Under a toy car a magnet gathers paper clips. It must stay captive, because a child could swallow it. Two identical layers of this part, stacked, surround it. Positions are from the magnet's middle, x along the car.

- Magnet: a ferrite disc 18 mm across and 5 mm high. The two layers together match its height.
- Above lies a flat board, and below a thin cover closes the stack.
- Two ST2.2 tapping screws pass through at x = ±16 mm and should bite in each layer.
- The stack hangs 5.5 mm above the floor and meets loose objects at about 1 m/s, mostly from the front.
- Side plates stand 21 mm to each side; the axles cross at x = ±32 mm.
- Quantity: 20,000 a year.

Half of the magnet's 5 mm is 2.5 mm, a standard sheet, so each ring is laser cut from MDF. The board does not shunt the magnet's field as steel would.

The pocket is 18.4 mm across and leaves 0.2 mm all round, so the disc drops in without force and cannot rattle far. The ring is 25 mm wide, which leaves 3.3 mm of board beside the pocket. Sideways knocks therefore reach wood, not brittle ferrite.

From the pocket the outline tapers to rounded ends of 7 mm radius, 46 mm apart overall. An object on the floor is pushed aside by the slope and does not catch on a square corner. The ends also leave 6 mm of board round each screw. Pilot holes of 1.8 mm let the 2.2 mm screws bite, so each layer is held by the threads as well as by the clamping.

The model, in FreeCAD:

```python
"""Magnet ring."""

import math
import FreeCAD as App
import Part
from FreeCAD import Vector

BOARD = 2.5
PLAY = 0.2  # all round the magnet in its pocket
MAGNET_D = 18
SEAT_W = 25
SEAT_END_R = 7
SCREW_PITCH = 32
PILOT_D = 1.8


def polar(radius, angle):
    return radius * math.cos(math.radians(angle)), radius * math.sin(math.radians(angle))


thickness = BOARD
screw_hole = PILOT_D
pocket = MAGNET_D + 2 * PLAY

lean = math.degrees(math.acos((SEAT_W - 2 * SEAT_END_R) / SCREW_PITCH))
(x0, y0), (x1, y1) = polar(SEAT_W / 2, lean), polar(SEAT_END_R, lean)
x1 += SCREW_PITCH / 2

edges = []
for way in (1, -1):
    end_start = Vector(x1, -y1, 0) * way
    end_middle = Vector(SCREW_PITCH / 2 + SEAT_END_R, 0, 0) * way
    end_stop = Vector(x1, y1, 0) * way
    seat_start = Vector(x0, y0, 0) * way
    seat_middle = Vector(0, SEAT_W / 2, 0) * way
    seat_stop = Vector(-x0, y0, 0) * way
    next_end = Vector(-x1, y1, 0) * way
    edges += [
        Part.Arc(end_start, end_middle, end_stop).toShape(),
        Part.LineSegment(end_stop, seat_start).toShape(),
        Part.Arc(seat_start, seat_middle, seat_stop).toShape(),
        Part.LineSegment(seat_stop, next_end).toShape(),
    ]
layer = Part.Face(Part.Wire(edges)).extrude(Vector(0, 0, thickness))

for x in (-SCREW_PITCH / 2, SCREW_PITCH / 2):
    layer = layer.cut(Part.makeCylinder(screw_hole / 2, thickness + 2, Vector(x, 0, -1)))
layer = layer.cut(Part.makeCylinder(pocket / 2, thickness + 2, Vector(0, 0, -1)))

result = layer
Part.show(result)
```
